Two servo motors hang side by side through a window in a robot's lower arm, each on its own mount, which makes 4,000 mounts a year. From the motor's shaft, with x along the belt, the motor is 60 mm square with a 50 mm pilot and four clearance holes for M4 on a 70 mm circle through its 6 mm flange; the arm has M4 threads at x ±14 and y ±37 mm, beside a window 63 mm wide in y, which ends 31.2 mm from the shaft on the side away from the second motor, in a pocket 86 mm wide. The belt pulls with up to 230 N, the motor must shift 1.5 mm each way along x to tension it, the second motor stands 63.4 mm away along x, and the space is closed and dry.

The motor is narrower than the window, so the mount must bridge it: 85 mm across, resting 11 mm on each side. Along the belt it may not exceed the motor, since the next one is only 63.4 mm away. I keep it at 60 mm, which leaves 0.4 mm when both motors have moved 1.5 mm toward each other.

A flat plate does all this, so it is laser cut from 4 mm mild steel and zinc plated. Four M4 threads take the motor. A 10 mm screw through the 6 mm flange fills the thread and ends flush, so nothing stands up under the pulley. The 50.4 mm hole clears the pilot.

Four slots, 4.5 mm wide with 3 mm of travel, run along the belt. With M4 screws at 3 kN each and a friction of 0.12, they hold 4 × 3,000 × 0.12 = 1.4 kN, well above the belt's 230 N.

The slots give 1.5 mm each way, but the arm doesn't yet. Away from the second motor, the motor meets the window's end after 31.2 − 30 = 1.2 mm, and the window's rounded corners after only 1.0 mm. I ask the arm's designer to move both ends of the window out by 1 mm, and to keep that room along the whole length of the motors. The corners then stop a motor only after 2.0 mm, which leaves 0.5 mm for tolerances and for the screws' play in the slots. Until the arm has this, the 1.5 mm isn't met on that side; the plate can stay as it is.

The model, in FreeCAD:

```python
"""Arm motor plate."""

import math
import FreeCAD as App
import Part
from FreeCAD import Vector


def polar(radius, angle):
    return radius * math.cos(math.radians(angle)), radius * math.sin(math.radians(angle))


def bolt_circle(diameter, count, start=0):
    return [polar(diameter / 2, start + 360 * k / count) for k in range(count)]


def four(du, dv):
    return [(a * du, b * dv) for a, b in ((1, 1), (-1, 1), (-1, -1), (1, -1))]


PLATE = 4  # motor plates
CLEAR = {2.5: 2.9, 3: 3.4, 4: 4.5, 5: 5.5, 6: 6.6}
MOTOR_400 = {"pilot": 50, "circle": 70, "screws": 4}
ARM_PLATE_SLOTS = (37, 14)


def oblong(u0, u1, v0, v1, radius):
    box = Part.makeBox(u1 - u0, v1 - v0, PLATE, Vector(u0, v0, 0))
    upright = [e for e in box.Edges if e.BoundBox.ZLength > PLATE / 2]
    return box.makeFillet(radius, upright)


def motor_holes(motor):
    return bolt_circle(motor["circle"], motor["screws"], 45)


def hole(spot, diameter):
    return Part.makeCylinder(diameter / 2, PLATE, Vector(*spot, 0))


CENTRE = (0, 0)


def slots(spots, width, travel=3):
    found = []
    for u, v in spots:
        u0, u1 = u - travel / 2, u + travel / 2
        r = width / 2
        a, b = Vector(u0, v - r, 0), Vector(u1, v - r, 0)
        c, d = Vector(u1, v + r, 0), Vector(u0, v + r, 0)
        wire = Part.Wire([
            Part.LineSegment(a, b).toShape(),
            Part.Arc(b, Vector(u1 + r, v, 0), c).toShape(),
            Part.LineSegment(c, d).toShape(),
            Part.Arc(d, Vector(u0 - r, v, 0), a).toShape(),
        ])
        found.append(Part.Face(wire).extrude(Vector(0, 0, PLATE)))
    return found


def motor_plate(motor, rim, windows):
    """The motor stands on the origin, and the slots run along the belt."""
    holes = [hole(CENTRE, motor["pilot"] + 0.4)]
    threads = [hole(spot, 4) for spot in motor_holes(motor)]
    piece = rim
    for tool in [*windows, *holes, *threads]:
        piece = piece.cut(tool)
    return piece


result = motor_plate(MOTOR_400, oblong(-30, 30, -42.5, 42.5, 6), slots(four(*ARM_PLATE_SLOTS[::-1]), CLEAR[4]))
Part.show(result)
```
